Track rollers and idlers of an underwater crawler turn on fixed axles. A rubber lip seal at each end turns with the wheel and needs something on the axle to run on.

Requirements, measured along the axle from the outer face of the bearing's inner ring:
- Axle: 20.01 mm diameter, with an O-ring in a groove centred at 5 mm.
- Seal: for a 25 mm running diameter, 47 mm outside, lying from 0.5 to 7.5 mm.
- The wheel's bore round the seal is 47 mm and ends at 9.5 mm. The part may reach 10 mm.
- Silt must be kept off the lip as far as possible, and grease held in front of it.
- Water pressure 2 bar; about 50 rpm.
- 640 a year.

Silt under a lip cuts a groove into soft steel, so the running surface has to be hard and must not rust. I turn the collar from 420 stainless, harden it, and grind the 25 mm land and the bore.

The bore is 19.99 mm, a 0.02 mm press on the axle. The O-ring beneath closes the path that a press fit alone might leave. The collar goes in after the seal, against a lip that faces the water. A 0.5 mm chamfer at 45 degrees narrows its inner end only to 24 mm, and can cut the lip or fold it back: a seal for 25 mm needs a lead-in of 15 to 30 degrees, down to 22.5 mm. So the inner end is a smooth cone at 30 degrees to the axis, from 22.5 to 25 mm and so 2.2 mm long; the main lip runs on the 5.8 mm of land that remain, and only the seal's small dirt lip beside the bearing loses its contact.

Cone and land together are 8 mm long and end in a flange 2 mm thick and 46 mm across. That leaves 0.5 mm to the wheel's bore all round and 0.5 mm to the seal's face: a narrow, grease-packed way that silt must pass before it meets the lip. The whole collar is 10 mm long, which uses all the room there is.

The part in CadQuery (millimetres):

```python
"""Seal collar."""

import math
import cadquery as cq

LEAD_IN = 0.5  # chamfer on every turned corner
PRESS = 0.02
LABYRINTH = 0.5  # the greased running gap in front of a seal
AXLE_D = 20
AXLE_COLLAR = 25
COLLAR_L = 10
COLLAR_FLANGE_T = 2
SEAL_ENTRY = (22.5, 30)  # the inner end enters the seal's lip as a smooth cone: its small diameter, and its angle to the axis
WHEEL_SEAL = (25, 47, 7)

bore = (AXLE_D - PRESS / 2) / 2
land = AXLE_COLLAR / 2
flange = WHEEL_SEAL[1] / 2 - LABYRINTH
flange_z = COLLAR_L - COLLAR_FLANGE_T
nose = SEAL_ENTRY[0] / 2

# half the section, as (r, z)
result = (
    cq.Workplane("XZ")
    .polyline(
        [
            (bore + LEAD_IN, 0),
            (nose, 0),
            (land, (land - nose) / math.tan(math.radians(SEAL_ENTRY[1]))),
            (land, flange_z),
            (flange - LEAD_IN, flange_z),
            (flange, flange_z + LEAD_IN),
            (flange, COLLAR_L - LEAD_IN),
            (flange - LEAD_IN, COLLAR_L),
            (bore + LEAD_IN, COLLAR_L),
            (bore, COLLAR_L - LEAD_IN),
            (bore, LEAD_IN),
        ]
    )
    .close()
    .revolve(360, (0, 0, 0), (0, 1, 0))
)
```
